A sliding toothed bar turns the push of an air cylinder into the quarter turn of a robot's wrist. It runs upright in bronze bushes of 25 mm bore, which reach from z = -39 to 66 mm, measured from the axis of the gear that it drives. That gear has 32 teeth of module 2 at 20 degrees, and its axis lies 42.5 mm from the bar's. Above, the piston rod's M16 x 1.5 thread reaches down to z = 49.5 at the low end of travel, with its lock nut's underside at 70.5. Below, the bore is closed at z = -62. The bar rises 50.3 mm from there. Push is 4,020 N at most, greased, in a dusty shop; 120 a year.

The bar is 24.94 mm thick, which leaves 0.06 mm of play in the bushes. It reaches from z = -57, 5 mm above the closed end, to the lock nut at 70.5.

Thirteen tooth gaps, spaced 6.28 mm, are centred from z = -56.5 to 18.8. The gear rolls over the stretch from 0 to -50.3, so the teeth cover it with some to spare at both ends. The gaps are cut straight across, 4.5 mm deep. The rest of the round stays whole and bears on the bushes, which take the teeth's side push of 4,020 x tan 20° = 1.46 kN.

The top is tapped for 21 mm of rod thread. Round it remain 287 mm², or 14 MPa.

42CrMo4 is bought at 30 HRC and turned, toothed and ground as it is, so no later hardening can bend the bar.

The part in FreeCAD (millimetres):

```python
"""Wrist rack."""

import math

import FreeCAD as App
import Part
from FreeCAD import Vector

FINE = 1.5  # pitch of the piston rod's M16 thread
NUT = {5: (8, 4.7), 6: (10, 5.2), 10: (16, 8.4), 16: (24, 8)}  # across flats, height
LEAD_IN = 0.5
PLUNGER_PLAY = 0.06
MODULE = 2
PRESSURE_ANGLE = 20
TOOTH = math.pi * MODULE
TWO_Z = 590
PIVOT_Z = 207
CYLINDER_L = 183
STROKE = 55
STROKE_SPARE = 2.5
ROD_THREAD = 16
ROD_THREAD_L = 32
ROD_OUT = 46 + STROKE - STROKE_SPARE
ROD_SET = 3  # thread left behind the lock nut
ADAPTER_T = 20
CYLINDER_Z = TWO_Z - ADAPTER_T - CYLINDER_L
PLUNGER = 25
PLUNGER_LOW = -57
PLUNGER_GAPS = range(-9, 4)
PLUNGER_TOP = CYLINDER_Z - ROD_OUT - ROD_SET - NUT[ROD_THREAD][1] - PIVOT_Z


def outline(points):
    """A face through corners (x, y, z)."""
    corners = [Vector(*p) for p in points]
    return Part.Face(Part.makePolygon(corners + corners[:1]))


def thread_depth(engaged, pitch):
    return math.ceil(engaged + 1.5 * pitch)


def blind_thread(m, engaged, top, pitch):
    depth = thread_depth(engaged, pitch)
    drilled = depth + math.ceil(2 * pitch)
    thread = Part.makeCylinder(m / 2, depth, Vector(0, 0, top - depth))
    core = Part.makeCylinder(round(m - pitch + 0.01, 1) / 2, drilled, Vector(0, 0, top - drilled))
    return thread.fuse(core)


def tooth_gap(u):
    """The corners of a rack's gap at u; the pitch line is v = 0, and the teeth point to +v."""
    slope, half = math.tan(math.radians(PRESSURE_ANGLE)), TOOTH / 4
    return [(u + side * (half + v * slope), v) for side, v in ((-1, MODULE), (-1, -1.25 * MODULE), (1, -1.25 * MODULE), (1, MODULE))]


def pin(d, z0, z1, edge=LEAD_IN):
    """A turned pin, with its outer edges broken."""
    r = d / 2
    profile = outline([(0, 0, z0), (r - edge, 0, z0), (r, 0, z0 + edge), (r, 0, z1 - edge), (r - edge, 0, z1), (0, 0, z1)])
    return profile.revolve(Vector(0, 0, 0), Vector(0, 0, 1), 360)


def make_wrist_rack():
    rack = pin(PLUNGER - PLUNGER_PLAY, PLUNGER_LOW, PLUNGER_TOP)
    for k in PLUNGER_GAPS:
        gap = outline([(-PLUNGER / 2, MODULE - PLUNGER / 2 - v, u) for u, v in tooth_gap(k * TOOTH)])
        rack = rack.cut(gap.extrude(Vector(PLUNGER, 0, 0)))
    return rack.cut(blind_thread(ROD_THREAD, ROD_THREAD_L - ROD_SET - NUT[ROD_THREAD][1], PLUNGER_TOP, FINE))


result = make_wrist_rack()
Part.show(result)
```
